On a patrol robot's mast a laser scanner stands between two metal plates, with a camera head on top. Four posts at the corners keep the plates apart; three are screwed. This fourth one brings the cameras' lead down past the scanner.
- Plates: facing sides 100 mm apart. Each has a pocket 3 mm deep, 14.4 mm round and 12.1 mm across its flats, and an 8 mm hole through its middle.
- The post's axis is 56.6 mm from the scanner's axis; the scanner is 94 mm across. The pockets' flats lie along the line between the two axes.
- The scanner looks out from 26 to 85 mm above the lower plate. The post may hide at most 70 mm at 1.5 m from the scanner.
- Lead: flat, 6 × 1.5 mm, sealed at each end by a rubber sleeve for an 8 mm hole. Between the sleeves it is drawn taut and bedded in black polyurethane sealant, wiped flush with the post, so that it can't bow out into the scanner's view.
- A shove on the head presses it with up to 400 N.
- Rain and sun. 50 a year.

Only something very thin, seen edge-on, hides so little. Over the window I mill the post to a blade 2.2 × 14 mm that points at the scanner: 2 × atan(1.1 / 49.7) = 2.5 degrees, or 66 mm at 1.5 m. The blade runs 1 mm past the window at each end.

The stock is 6061-T6 tube, 14 mm outside and 8 mm bore. Where the blade is milled, the bore opens into a slot between two rails of 3 mm, and the flat lead lies in it within the 2.2 mm. The round ends keep the bore for the rubber sleeves.

The length is 106 mm, 100 plus two pockets. Flats 12 mm across at each end fit the pockets and aim the blade to within about a degree. Over 61 mm the two rails buckle at about 970 N even if their ends could hinge. Anodising protects the metal.

CAD program (build123d, mm):

```python
"""Duct post. Its bore leaves a slot in the blade, in which the cameras' flat lead lies.

z = 0 is the post's lower end, 3 mm below the lower plate's upper face; the longer round end stands below. x lies along the line to the scanner's axis.
"""

from build123d import *

SIDES = (-1, 1)
LEAD_IN = 0.5
LIDAR_BANDS = (0, 26, 85, 98)
POST_D = 14
POST_L = 100
DUCT_BORE = 8
BLADE_T, BLADE_R = 2.2, 1  # across the lidar's window each post is a blade, edge-on to the beams
POST_FLATS = 12
POST_SUNK = 3
POST_OVERALL, POST_FLAT_L = POST_L + 2 * POST_SUNK, POST_SUNK + LEAD_IN
BLADE_Z = (POST_SUNK + LIDAR_BANDS[1] - BLADE_R, POST_SUNK + LIDAR_BANDS[2] + BLADE_R)


def stepped(steps, bore=False, blind=False):
    """The (diameter, z) points of a turned outline, with a lead-in on every outside corner."""
    points, way = [], 1 if bore else -1
    for k, (d, z0, z1) in enumerate(steps):
        low = k == 0 or (steps[k - 1][0] - d) * way > 0
        high = not blind if k == len(steps) - 1 else (steps[k + 1][0] - d) * way > 0
        points += [(d + 2 * LEAD_IN * way, z0), (d, z0 + LEAD_IN)] if low else [(d, z0)]
        points += [(d, z1 - LEAD_IN), (d + 2 * LEAD_IN * way, z1)] if high else [(d, z1)]
    return points


def section(outside, inside=()):
    """Half the section of a turned piece, from (diameter, z) points that rise with z."""
    inside = list(inside) or [(0, outside[0][1])]
    if inside[-1][1] < outside[-1][1]:
        inside += [(0, inside[-1][1])] * (inside[-1][0] > 0) + [(0, outside[-1][1])]
    with BuildSketch(Plane.XZ) as half:
        Polygon(*[(d / 2, z) for d, z in outside + inside[::-1]], align=None)
    return half.sketch


POST_OUT, DUCT_IN = [(POST_D, 0, POST_OVERALL)], [(DUCT_BORE, 0, POST_OVERALL)]
inside = stepped(DUCT_IN, True)

with BuildPart() as post:
    revolve(section(stepped(POST_OUT), inside), Axis.Z)
    with BuildSketch(Plane.YZ):
        with Locations(*[(side * (BLADE_T + POST_D) / 2, sum(BLADE_Z) / 2) for side in SIDES]):
            RectangleRounded(POST_D, BLADE_Z[1] - BLADE_Z[0], BLADE_R)
        with Locations(*[(side * (POST_FLATS + POST_D) / 2, z) for side in SIDES for z in (0, POST_OVERALL)]):
            Rectangle(POST_D, 2 * POST_FLAT_L)
    extrude(amount=POST_D, both=True, mode=Mode.SUBTRACT)

result = post.part
```
